The elbow drive of a subsea arm needs a frame for its motor. Datum: the rear face of the gear's carrier; depths run away from the gear, and angles anticlockwise as seen from behind.

- Carrier: six slots in its rim, 60° apart from 0°, 10.12 mm wide and 3.3 mm deep, between 35 and 38 mm radius, pass 120 N m.
- Housing: 76 mm bore, ending at 17 mm on a shoulder 1.4 mm wide. Behind it are three 6.02 mm key holes, 7.3 mm deep, at 34.9 mm radius and 30°, 155° and 270°.
- Stator: 70 mm across, from 5.5 to 15.5 mm, with windings 5 mm beyond.
- Rotor: two 20 × 27 × 4 mm bearings, starting at 2.3 and 13.5 mm. In front of them stand a spring, 0.5 mm thick when pressed, and a 0.77 mm snap ring in a groove 19.2 mm across its floor. A 15 mm magnet ring must pass through the bearings and turns just behind them.
- Circuit board: 50 mm across, seated at 22.3 mm, three M2 screws at 20.5 mm radius and the key holes' angles. Three capacitors need 3.3 mm under it, in 9 mm circles at 20.7 mm radius and 90°, and at 19.8 mm radius and 61° and 240°.
- Thrust from carrier to shoulder: 33 kN at proof.
- Dry air. 100 a year.

A 70 mm stator in a 76 mm bore leaves just under 3 mm of wall. There is no room for a separate flange, so the wall itself runs the full 17 mm from carrier to shoulder and passes the thrust. On the narrow shoulder 33 kN makes about 110 MPa, which 7075-T6 bears.

Torque enters by six dogs on the front edge, with 0.06 mm of play a side. It leaves by three round-ended legs at the back, which stand in the housing's key holes. Their uneven spacing lets the cup in one way only. With 0.02 mm of play a side, square-ended legs would catch on the key holes, so their outer edges have a 0.4 mm chamfer.

The same legs turn inward as spokes, 2.2 mm thick over the windings, and carry the board's posts and a floor disc. A hollow axle, 20 mm outside and 17.6 mm inside, stands on that disc. Stator seat and bearing seats are thus one milled piece, with no joint to upset the motor's air gap. Shallow pockets in the floor make room for the capacitors.

The model, in CadQuery:

```python
"""Head motor cup. z = 0 is the housing's mouth, and z runs away from the gear; the brief's datum, the carrier's rear face, is at z = 29.7."""

import math
import cadquery as cq

FIT = 0.02
SLIP = 0.005
GLUE = 0.025
LEAD_IN = 0.4
SPLINE_Z = 22
CARRIER_SKIRT = 3
DOGS = 6
DOG_W = 10
DOG_H = 3
MAGNET_OVER = 2
AXLE_R = 10
AXLE_BORE_R = 8.8
AXLE_SHOULDER_R = 11
CLIP_R = 9.6
CLIP_T = 0.8
SPRING_T = 0.5
CUP_FLOOR, CUP_FLOOR_R, SPOKE_RISE, SPOKE_FILLET = 1.7, 20, 1, 3.05
KEY_D, KEY_INSET = 6, 3.1  # round keys stand in half holes behind a housing's shoulder
POST_H = 2.6
POST_PCR = 20.5
POST_ANGLES = (30, 155, 270)
BOARD_ROOM_R = 25.4
CAPACITORS, CAPACITOR_ROOM = ((0, 20.7), (9.6, 17.3), (-9.9, -17.1)), (9, 0.7)  # the tall ones under a driver board; diameter and depth of their pockets in the cup's floor

gear_w = 7.5
motor_r, stack, air_r = 35, 10, 25.5
turns = 5  # height of the end turns

seat_r = 38  # the bore round the motor cup's flange
cup_z = 29.7
seat_z = 46.7  # the back of that flange, which stands on a full shoulder of the housing

end_z = SPLINE_Z + gear_w
face_z = end_z - 1  # where wave generator and rotor shaft meet
stack_end = end_z + 5.7 + stack
rim_z = stack_end + 1.5
floor_z = stack_end + MAGNET_OVER + 0.5
roof_z = stack_end + turns + 0.6  # of the spokes over the end turns
board_z = floor_z + CUP_FLOOR + POST_H
front_bearing_z = face_z + 3.5
spoke_top = board_z + SPOKE_RISE
key_r = seat_r - KEY_INSET
inner, outer = air_r + 0.6, motor_r - 1  # the room for the end turns


def polar(r, angle):
    return r * math.cos(math.radians(angle)), r * math.sin(math.radians(angle))


def turned(corners):
    """A section of (radius, z) corners, revolved about z."""
    return cq.Workplane("XZ").polyline(corners).close().revolve(360, (0, 0, 0), (0, 1, 0))


def holes(z, points, d, depth):
    """Holes down from z."""
    return cq.Workplane("XY", origin=(0, 0, z)).pushPoints(points).circle(d / 2).extrude(-depth)


def ribs(z, start, end, height):
    """Three round-ended ribs between two radii."""
    width = KEY_D - FIT
    outline = cq.Workplane("XY", origin=(0, 0, z))
    for angle in POST_ANGLES:
        outline = outline.pushPoints([polar((start + end) / 2, angle)]).slot2D(end - start + width, width, angle)
    return outline.extrude(height)


def on_hub(edge):
    """Whether an upright edge is a corner between the floor's disc and a rib."""
    c = edge.Center()
    return abs(math.hypot(c.x, c.y) - CUP_FLOOR_R) < 0.01 and (abs(c.y) > 0.01 or c.x < 0)


# Spokes with their legs, and the floor
floor = (
    cq.Workplane("XY", origin=(0, 0, floor_z))
    .circle(CUP_FLOOR_R)
    .extrude(CUP_FLOOR)
    .union(ribs(floor_z, POST_PCR - 6, key_r, CUP_FLOOR))
    .edges("|Z")
    .filter(on_hub)
    .fillet(SPOKE_FILLET)
)
part = ribs(rim_z, POST_PCR, key_r, spoke_top - rim_z).union(floor)

# Room for the end turns
part = part.cut(turned([(0, rim_z), (outer, rim_z), (outer, roof_z), (inner, roof_z), (inner, floor_z), (0, floor_z)]))

# Chamfers round the outer side of the legs' ends
edge = (KEY_D - FIT) / 2
bevel = (
    cq.Workplane("YZ", origin=(key_r, 0, spoke_top))
    .polyline([(edge - 2 * LEAD_IN, LEAD_IN), (edge + 0.05, -LEAD_IN - 0.05), (edge + 0.05, LEAD_IN)])
    .close()
    .revolve(180, (0, 0, 0), (0, -1, 0))
)
for angle in POST_ANGLES:
    part = part.cut(bevel.rotate((0, 0, 0), (0, 0, 1), angle))

# Room for the board, the axle's bore and the capacitors' pockets
part = (
    part.cut(holes(spoke_top, [(0, 0)], 2 * BOARD_ROOM_R, SPOKE_RISE))
    .cut(holes(spoke_top, [(0, 0)], 2 * AXLE_BORE_R, spoke_top - floor_z))
    .cut(holes(floor_z + CUP_FLOOR, CAPACITORS, *CAPACITOR_ROOM))
)

# Cup wall: a wide stator fills a small housing, so the flange runs its whole length
flange = seat_r - FIT
cup = turned([
    (motor_r + GLUE, cup_z),
    (flange, cup_z),
    (flange, seat_z),
    (motor_r - 1, rim_z),
    (motor_r - 1, stack_end),
    (motor_r + GLUE, stack_end),
])

# Axle, with the clip's groove near its tip
tip, clip = face_z + 1.4, front_bearing_z - SPRING_T - CLIP_T
shoulder, back = stack_end + MAGNET_OVER, floor_z + CUP_FLOOR
axle_r = AXLE_R - SLIP
axle = turned([
    (AXLE_BORE_R, tip),
    (axle_r - 0.3, tip),
    (axle_r, tip + 0.3),
    (axle_r, clip),
    (CLIP_R, clip),
    (CLIP_R, clip + CLIP_T),
    (axle_r, clip + CLIP_T),
    (axle_r, shoulder),
    (AXLE_SHOULDER_R, shoulder),
    (AXLE_SHOULDER_R, back),
    (AXLE_BORE_R, back),
])
part = part.union(cup).union(axle)

# Threads in the board's posts
part = part.cut(holes(board_z, [polar(POST_PCR, a) for a in POST_ANGLES], 2, board_z - floor_z))

# Dogs towards the carrier
dogs = (
    cq.Workplane("XY", origin=(0, 0, cup_z))
    .circle(seat_r - FIT)
    .circle(seat_r - CARRIER_SKIRT + GLUE)
    .extrude(-DOG_H)
    .intersect(
        cq.Workplane("XY", origin=(0, 0, cup_z))
        .polarArray(seat_r - CARRIER_SKIRT / 2, 0, 360, DOGS)
        .rect(2 * CARRIER_SKIRT, DOG_W)
        .extrude(-DOG_H)
    )
)

result = part.union(dogs)
```
